Behind a generator's end cover, the exciter and rectifier need a round side wall that lets cooling air in and keeps fingers out. It stands on the cover's flat outer face, round air inlets that total 0.048 m² and reach a radius of 276 mm, and fits into a fixing ring of 560 mm bore; at its far end it carries a slotted disc 560 mm across, which must stay 20 mm clear of the turning diodes, which reach 205 mm from that face. Inside, the live exciter winding has a radius of 179 mm and everything that turns is smaller; the air comes through rain-shedding louvres, and production is 120 a year.

This wall has to pass more air than the inlets behind it without letting a finger reach the winding. I roll it from 1.5 mm S235 sheet, slotted by laser while flat, and weld the seam; no tool is needed for 120 a year.

The outside is 560 mm, to fit the fixing ring. That leaves an inside radius of 278.5 mm, just clear of the inlets. The length of 225 mm puts the end disc 20 mm beyond the diodes.

There are 48 slots of 160 x 11 mm, or 84,000 mm², 1.7 times the inlet area. ISO 13857 asks for 100 mm behind slots of 10 to 12 mm, and the winding is 280 - 179 = 101 mm from the outer surface. Slots of 13 mm would need 120 mm. A plain strip of 32 mm is left at each end for the welds to ring and disc.

The part in CadQuery (millimetres):

```python
"""Cowl band. Its axis is y; the cover's outer face lies at y = -1205, and the band runs from there toward -y."""

import cadquery as cq

SHIELD_FACE = -1205
COWL_R = 280
COWL_END = -1430

band = (
    cq.Workplane("XZ", origin=(0, SHIELD_FACE, 0))
    .circle(COWL_R)
    .circle(COWL_R - 1.5)
    .extrude(SHIELD_FACE - COWL_END)
)

slots = (
    cq.Workplane("XZ", origin=(0, (COWL_END + SHIELD_FACE) / 2, 0))
    .polarArray(COWL_R, 3.75, 360, 48)
    .rect(25, 11)
    .extrude(160 / 2, both=True)
)

result = band.cut(slots)
```
